A tracked carrier has a load deck on each side of a narrow hull. This member carries both decks, and ties the outer frames to the hull.

Interfaces, from the vehicle's centreline and the decks' underside:
- Hull walls with outer faces at ±200 mm; openings in them will be cut to suit.
- Longitudinal frame tubes, inner faces at ±571.6 mm, 50.8 mm deep, their tops level with the decks' underside. The joints are permanent. At each joint a post holds the frame tube up from the running gear.
- Deck panels, screwed down from above with M6 at ±290 and ±500 mm. Nobody can reach underneath, and the panels must lie flat.
- Room: 40 mm deep and 36 mm along the vehicle, because a motor and the belt are close by.

Load: 100 kg at any point of one deck, doubled for bumps. Mud and water throughout. The vehicle has two, so 600 are needed a year.

One straight tube through the hull serves better than a stub on each side: it carries the bending across, and lines up both decks by itself. I take square tube of S235, 31.75 x 31.75 x 1.6 mm, sawn to 1,143 mm so that it just fits between the frame tubes.

The worst load is 1,960 N in the middle of the 372 mm between hull and frame. Reckoned as a simple span that is 1,960 x 0.372 / 4 = 182 Nm, and with a section modulus of 1,750 mm³, rounded corners allowed for, it gives 104 MPa, under half the yield stress.

Four 9 mm holes in the top wall, drilled in a jig, take flush M6 rivet nuts. They are set from above, and leave the deck flat on the tube. Tubes and hull walls are welded all round, the beads under the deck panels are ground flush, and the whole is painted afterwards.

The model, in OpenSCAD:

```openscad
// Cross member.
//
// x runs across from the vehicle's centreline, and z up from the tube's axis, which lies 15.9 mm below the decks' underside.

$fn = 96;

SIDES = [1, -1];  // right, left
STOUT = 3.04;
RIVET_NUT_6 = 9;  // hole
HALF_WIDTH = 600;
FRAME_X = HALF_WIDTH - STOUT;
CROSS = [31.75, 31.75, 1.6];
TOP_BEAM = [25.4, 50.8, 1.6];
CROSS_HALF = FRAME_X - TOP_BEAM[0];
DECK_SCREW_X = [290, 500];
HOLE_DEPTH = 5;
eps = 0.01;

module oblong(w, h, r) {
    offset(r = r)
        square([w - 2 * r, h - 2 * r], center = true);
}

module box_tube(w, h, wall) {
    difference() {
        oblong(w, h, 2 * wall);
        oblong(w - 2 * wall, h - 2 * wall, wall);
    }
}

difference() {
    rotate([90, 0, 90])
        linear_extrude(height = 2 * CROSS_HALF, center = true)
            box_tube(CROSS[0], CROSS[1], CROSS[2]);

    for (s = SIDES, x = DECK_SCREW_X)
        translate([s * x, 0, CROSS[1] / 2 - HOLE_DEPTH])
            cylinder(h = HOLE_DEPTH + eps, d = RIVET_NUT_6);
}
```
